A toy robot's right thigh is a hollow shell in two halves; yours is the half that faces the pelvis. The datum is the hip axis on the split plane, depth counts toward the pelvis, mm.

- Pelvis: a flat side at 13 deep, reaching 16 below the hip.
- Hip crank: comes out of the pelvis and ends at 5 deep, 11.5 across with two level flats, 9.86 apart there and 10 at 11.8 deep. Only a post, 7.2 across at its root, goes on to 1 past the split, for a screw in the outer half. The crank must turn with the thigh.
- Cross pin: 6 mm, carried by the pelvis, 16 back and 3.5 below. The thigh swings ±15° past it, and should stop on it.
- Rear link: 9 wide, centred on the split, a 6 mm bar between two 9.6 mm eyes. One hangs on that pin, the other is centred 49.5 below the hip.
- Knee: a 2 mm pin 46 below; the shin's cheek at 10.2 deep, with a 20 mm round cap beyond.
- Outer half: a 2.3 screw, 1 back and 28.5 below, in a boss with a 4.75 mm socket, 1 deep, for your post.

The foot pushes the knee with about 1 N. Leads run inside. 100,000 a year.

The pelvis leaves 13 mm, so the rounded thigh is cut flat at 11.8 mm along its upper part and passes with 1.2 mm to spare. Lower down it swells to its full shape.

The crank has to turn with the thigh, so its seat repeats the two flats, 10 mm apart at its inner end and 10.14 mm at the face, in a bore that widens from 11.74 to 11.88 mm. A boss makes the seat 6.4 mm long, where the bare wall would give only 1.2 mm.

The cross pin passes through a notch 14.3 mm high. Its ends touch the pin at 15° each way, so the stride needs no separate stop. A 1 N push at the knee is 46 mN m. The notch's ends are level, so the lever is the pin's distance behind the hip: 16.4 mm at the upper end and 14.5 mm at the lower. That makes about 2.8 and 3.2 N on the pin, which the wall's edge bears easily.

The knee end is a hollow tongue 10 mm deep, with a bore of 2.1 to 2.2 mm for the pin. Windows at the back clear the link.

It is moulded ABS, 1.2 mm thick, drawn toward the pelvis. The shell's inside corners have 0.6 mm radii; the roots of the bosses are sharp.

CAD program (CadQuery, mm):

```python
"""Thigh inner right. X runs back, Y up from the floor, Z from the split toward the pelvis. The brief's datum, the hip axis, is at X 0, Y 148."""

import math
import cadquery as cq


def polar(at, radius, angle):
    return at[0] + radius * math.cos(math.radians(angle)), at[1] + radius * math.sin(math.radians(angle))


def box(x0, x1, y0, y1):
    return (x0, y0), (x1, y0), (x1, y1), (x0, y1)


WALL, CORNER_R = 1.2, 0.6
DRAFT = 1.0
SKIN_DRAFT = 1.5
BOSS_DRAFT = 0.6
FIT = 0.15
SNUG = 0.1
LEAD_IN = 0.3
TALL = 45
PILOT_D, POST_D, SPIGOT = 1.8, 4.6, 1.0
CORE_REACH = 10.5
SWING = 15
HIP_Z = 148
KNEE_Z = 102
THIGH_X = 43
LINK_Y, LINK_DROP = 16, 3.5
CRANK_D = 12
CRANK_END_D = 11.5
CRANK_FLATS = 10
CRANK_END = 38
HIP_PIN_D = 6
LINK_W = 9
KNEE_PIN_D = 2
THIGH = ((106.6, -15, 16, 16.5, 15.5, 2.8), (109, -17.5, 19.5, 19, 17.8, 2.8), (118, -20, 22, 20.6, 20, 2.7), (130, -21.5, 22.8, 19, 20.7, 2.6), (145, -21, 22, 15.5, 20, 2.6),
         (153, -18, 18.5, 13, 18, 2.6), (157.8, -12, 12, 9.5, 14.5, 2.5), (159.6, -6, 6, 5.5, 10, 2.3))
THIGH_FLAT, THIGH_LEDGE = 11.8, ((0, 130), (30, 122), (30, 170), (-30, 170), (-30, 122))
TONGUE, TONGUE_Z = ((-12.5, 111), (-13, 102), (-9, 94.5), (-2, 92.3), (3, 92.3), (9.3, 99), (9.3, 111)), 10
LINK_WINDOWS = box(10, 30, 134.5, 155), box(9.8, 30, 100, 116)
PIN_SWEEP = [polar((0, HIP_Z), math.hypot(LINK_Y, LINK_DROP), way * SWING - math.degrees(math.atan2(LINK_DROP, LINK_Y))) for way in (-1, 1)]
PIN_NOTCH = box(11, 30, PIN_SWEEP[0][1] - HIP_PIN_D / 2 - 0.02, PIN_SWEEP[1][1] + HIP_PIN_D / 2 + 0.02)  # its ends meet the hip pin, and stop the stride
THIGH_SCREWS = ((1, 119.5),)
KNEE_CAP_D = 20
END_PLAY = 0.2


def outline(points, z=0, grow=0):
    """The closed wire through these points at height z, moved outward by grow."""
    flat = [cq.Vector(x, y, z) for x, y in points]
    turn = math.copysign(1, sum(a.x * b.y - b.x * a.y for a, b in zip(flat, flat[1:] + flat[:1])))
    moved = []
    for before, here, after in zip(flat[-1:] + flat, flat, flat[1:] + flat[:1]):
        a, b = (cq.Vector(d.y, -d.x, 0).normalized() * turn for d in (here - before, after - here))
        moved.append(here + (a + b) * (grow / (1 + a.dot(b))))
    return cq.Wire.makePolygon(moved, close=True)


def prism(points, z0=0, z1=TALL, grow=0, draft=DRAFT, level=None):
    """An outline drawn from z0 to z1. It has its size at level, and narrows upward by draft."""
    level = z0 if level is None else level
    slope = math.tan(math.radians(draft))
    wires = [outline(points, z, grow - (z - level) * slope) for z in (z0, z1)]
    return cq.Workplane(obj=cq.Solid.makeLoft(wires, True))


def turned(profile, at=(0, 0)):
    """A profile of (radius, z), revolved about the upright through at."""
    return cq.Workplane("XZ", origin=(at[0], at[1], 0)).polyline(profile).close().revolve(360, (0, 0, 0), (0, 1, 0))


def peg(at, d, z0, z1=TALL, draft=0):
    """A round pin or hole, d across at z0, that narrows upward by draft."""
    return turned([(0, z0), (d / 2, z0), (d / 2 - (z1 - z0) * math.tan(math.radians(draft)), z1), (0, z1)], at)


def span(stops, value):
    """The index of the last of these rising stops that value has reached."""
    return sum(stop <= value for stop in stops) - 1


def running(steps):
    """The distance covered before the first step and after each one."""
    run = [0]
    for step in steps:
        run.append(run[-1] + step)
    return run


def glide(rows, column):
    """One column of the rows as a smooth function of the height, which never overshoots them."""
    ys, vs = [r[0] for r in rows], [r[column] for r in rows]
    rates = [(v - u) / (b - a) for a, b, u, v in zip(ys, ys[1:], vs, vs[1:])]
    slopes = [rates[0], *(2 * p * q / (p + q) if p * q > 0 else 0 for p, q in zip(rates, rates[1:])), rates[-1]]

    def value(y):
        k = min(max(span(ys, y), 0), len(ys) - 2)
        h = ys[k + 1] - ys[k]
        t = min(max((y - ys[k]) / h, 0), 1)
        return (1 + 2 * t) * (1 - t) ** 2 * vs[k] + t * (1 - t) ** 2 * h * slopes[k] + t * t * (3 - 2 * t) * vs[k + 1] + t * t * (t - 1) * h * slopes[k + 1]
    return value


def section(y, x0, x1, base, top, n, tilt):
    """Half a superellipse over the line x0 to x1, with draft on its flanks, in a plane that leans by tilt."""
    half, high = (x1 - x0) / 2, top - base
    lean = math.tan(math.radians(SKIN_DRAFT)) * high

    def spot(across, rise):
        return cq.Vector(x0 + half + (half - lean * rise) * across, y - tilt * (base + high * rise), base + high * rise)

    turns = [k * math.pi / 120 for k in range(1, 120)]
    fine = [spot(1, 0), *(spot(math.copysign(abs(math.cos(t)) ** (2 / n), math.cos(t)), math.sin(t) ** (2 / n)) for t in turns), spot(-1, 0)]
    run = running((b - a).Length for a, b in zip(fine, fine[1:]))
    points = [fine[0]]
    for k in range(1, 12):
        s = run[-1] * k / 12
        i = span(run, s)
        points.append(fine[i] + (fine[i + 1] - fine[i]) * ((s - run[i]) / (run[i + 1] - run[i])))
    points.append(fine[-1])
    ways = [cq.Vector(-lean, -way * tilt * high, way * high).normalized() * (run[-1] / 12) for way in (1, -1)]
    arch = cq.Edge.makeSpline(points, tangents=ways, parameters=list(range(13)), scale=False)
    return cq.Wire.assembleEdges([arch, cq.Edge.makeLine(points[-1], points[0])])


def under(drop=0):
    """All that lies under the flat parting."""
    return cq.Workplane("XY", origin=(0, 150, -drop)).rect(300, 400).extrude(-60)


def body(rows, grow=0):
    """The inner half of a sculpted body, lofted through its rows. With grow its skin lies so much further out; a room (grow < 0) reaches past the parting."""
    left, right, deep, full = (glide(rows, k) for k in (1, 2, 4, 5))
    y0, y1 = rows[0][0] - grow, rows[-1][0] + grow
    ring = [(grow * math.sin(a), grow * math.cos(a)) for a in (math.radians(k) for k in range(-80, 81, 5))]

    def offset(f, y):
        return (max if grow > 0 else min)(f(y + along) + out for along, out in ring)

    fine = [(y, -offset(lambda v: -left(v), y), offset(right, y), offset(deep, y)) for y in (y0 + (y1 - y0) * k / 200 for k in range(201))]
    run = running(math.hypot(b[0] - a[0], max(abs(v - u) for u, v in zip(a[1:], b[1:]))) for a, b in zip(fine, fine[1:]))
    count, wires = min(3 * len(rows) - 4, 18), []
    for k in range(count + 1):
        s = run[-1] * k / count
        i = min(span(run, s), 199)
        y, x0, x1, top = (u + (v - u) * (s - run[i]) / (run[i + 1] - run[i]) for u, v in zip(fine[i], fine[i + 1]))
        wires.append(section(y, x0, x1, -1.2, top, full(y), math.tan(math.radians(DRAFT)) * (2 * k / count - 1)))
    return cq.Workplane(obj=cq.Solid.makeLoft(wires)).cut(under(0.4 if grow < 0 else 0))


def corners(room, least=45):
    """The edges at which a room's faces turn by more than least degrees, from the parting up: the inside corners of the shell round it."""
    found = []
    for edge in room.Edges():
        middle = edge.positionAt(0.5)
        faces = edge.ancestors(room, "Face").Faces()
        if len(faces) != 2 or middle.z <= -0.05:
            continue
        a, b = (face.normalAt(middle).normalized() for face in faces)
        if math.degrees(a.getAngle(b)) > least and not room.isInside(middle + (a - b) * 0.05):
            found.append(edge)
    return found


def rounded(room):
    """A room with the corners rounded by half a wall."""
    solid = room.solids().val()
    return cq.Workplane(obj=solid.fillet(CORNER_R, corners(solid)))


def screw_post(at, tip=-SPIGOT):
    """The boss that a thread-forming screw cuts into: a drafted post from the wall down to tip, cored, with a lead-in inside and out."""
    slope = math.tan(math.radians(BOSS_DRAFT))
    end = tip + CORE_REACH * PILOT_D
    return turned([
        (0, end),
        (PILOT_D / 2 - (end - tip) * slope, end),
        (PILOT_D / 2, tip + LEAD_IN),
        (PILOT_D / 2 + 0.15, tip),
        (POST_D / 2 - 0.15, tip),
        (POST_D / 2, tip + LEAD_IN),
        (POST_D / 2 + (TALL - tip - LEAD_IN) * slope, TALL),
        (0, TALL),
    ], at)


KNEE = 0, KNEE_Z
HIP = 0, HIP_Z


def skin(grow):
    past = -0.4 if grow < 0 else 0
    return (
        body(THIGH, grow)
        .cut(peg(KNEE, KNEE_CAP_D + 1 - 2 * grow, TONGUE_Z + grow, draft=-DRAFT))
        .cut(prism(THIGH_LEDGE, THIGH_FLAT + grow, grow=-grow, draft=-DRAFT))
        .union(prism(TONGUE, past, TONGUE_Z + grow, grow, level=0))
    )


# the room inside the shell, with the bosses left standing in it
posts = [screw_post(at) for at in THIGH_SCREWS]
room = rounded(skin(-WALL))
room = room.cut(peg(KNEE, KNEE_PIN_D + 2.8, TONGUE_Z - 4, draft=-DRAFT))
for post in posts:
    room = room.cut(post)
room = room.cut(peg(HIP, CRANK_D + 2.8, THIGH_X - CRANK_END + 0.4, draft=-DRAFT))

thigh = skin(0).cut(room)
for post in posts:
    thigh = thigh.union(post.intersect(under()))

# link windows, knee notch and knee pin
for window in LINK_WINDOWS:
    thigh = thigh.cut(prism(window, -0.5, LINK_W / 2 + END_PLAY))
thigh = thigh.cut(prism(box(-8.5, -2.5, 90, 97), -0.5, 2.5))
thigh = thigh.cut(peg(KNEE, KNEE_PIN_D + SNUG, TONGUE_Z - 5, draft=-BOSS_DRAFT))

# hip pin notch and the crank's flatted seat
thigh = thigh.cut(prism(PIN_NOTCH, 1, draft=-DRAFT, level=THIGH_FLAT - 2))
flats = prism(box(-9, 9, HIP_Z - CRANK_FLATS / 2, HIP_Z + CRANK_FLATS / 2), 0, draft=-BOSS_DRAFT, level=THIGH_X - CRANK_END)
thigh = thigh.cut(peg(HIP, CRANK_END_D + FIT, 1, draft=-BOSS_DRAFT).intersect(flats))

result = thigh
```
